A crawler's track needs a smooth outer guard, so that its umbilical and loose debris can't get into the belt. Coordinates are y to the rear and z above the floor, in mm.

1. The belt runs round two axles at (-378, 105) and (402, 105), 105 mm from each axis at its outside. The guard hides all of it but the lowest part, which stands on the floor.
2. Four M5 threads in the track's outer plate hold it: y -290, -125, 40 and 205, z 123. Spacers of 14 mm diameter are welded on behind the holes.
3. A rim is welded along its top and ends, made to suit its outline.
4. It carries only its own weight and light knocks.
5. Fuel or water. Ten a year.

The belt's own shape gives the outline: a long plate with round ends, which has no corner for the umbilical to catch on. Its end radius is 111 mm and its centres are 805 mm apart, so it measures 1,027 × 222 mm. It reaches 18 to 19 mm past the belt at both ends and 24 mm above it. The lower edge stays 12 mm off the floor.

Nothing loads it much, so 1.5 mm of 316 is enough. Area × thickness gives 2.6 kg, and the same steel welds cleanly to the spacers and the rim, which stiffens the edge.

The plate is laser-cut flat, with four 5.5 mm holes. They sit toward the front because the outer plate's threads do. That leaves 321 mm overhanging behind the last screw, where the plate relies on its rim for stiffness.

The model, in build123d:

```python
"""Cover plate. It lies flat: x is the brief's y (to the rear), y is the brief's z (above the floor), and z is the thickness."""

from build123d import *

CLEAR = {3: 3.4, 4: 4.5, 5: 5.5, 6: 6.6, 8: 9, 10: 11}  # clearance holes, ISO 273 medium
COVER_T = 1.5
COVER_R = 111
COVER_Z = 123
COVER_Y = 12.5
COVER_LENGTH = 805  # between the centres of its round ends
COVER_SCREWS = [(-290 + 165 * k, COVER_Z) for k in range(4)]
DOWN = (Align.CENTER, Align.CENTER, Align.MAX)
CUT = Mode.SUBTRACT
Z = Vector(0, 0, 1)


def on(z, points):
    return [(x, y, z) for x, y in points]


def holes(points, way, d, depth):
    """Holes that start at points, on a face that looks along way."""
    with Locations(*[Plane(p, z_dir=way) for p in points]):
        Cylinder(d / 2, depth, align=DOWN, mode=CUT)


with BuildPart() as plate:
    with BuildSketch(), Locations((COVER_Y, COVER_Z)):
        SlotCenterToCenter(COVER_LENGTH, 2 * COVER_R)
    extrude(amount=COVER_T)
    holes(on(COVER_T, COVER_SCREWS), Z, CLEAR[5], COVER_T)

result = plate.part
```
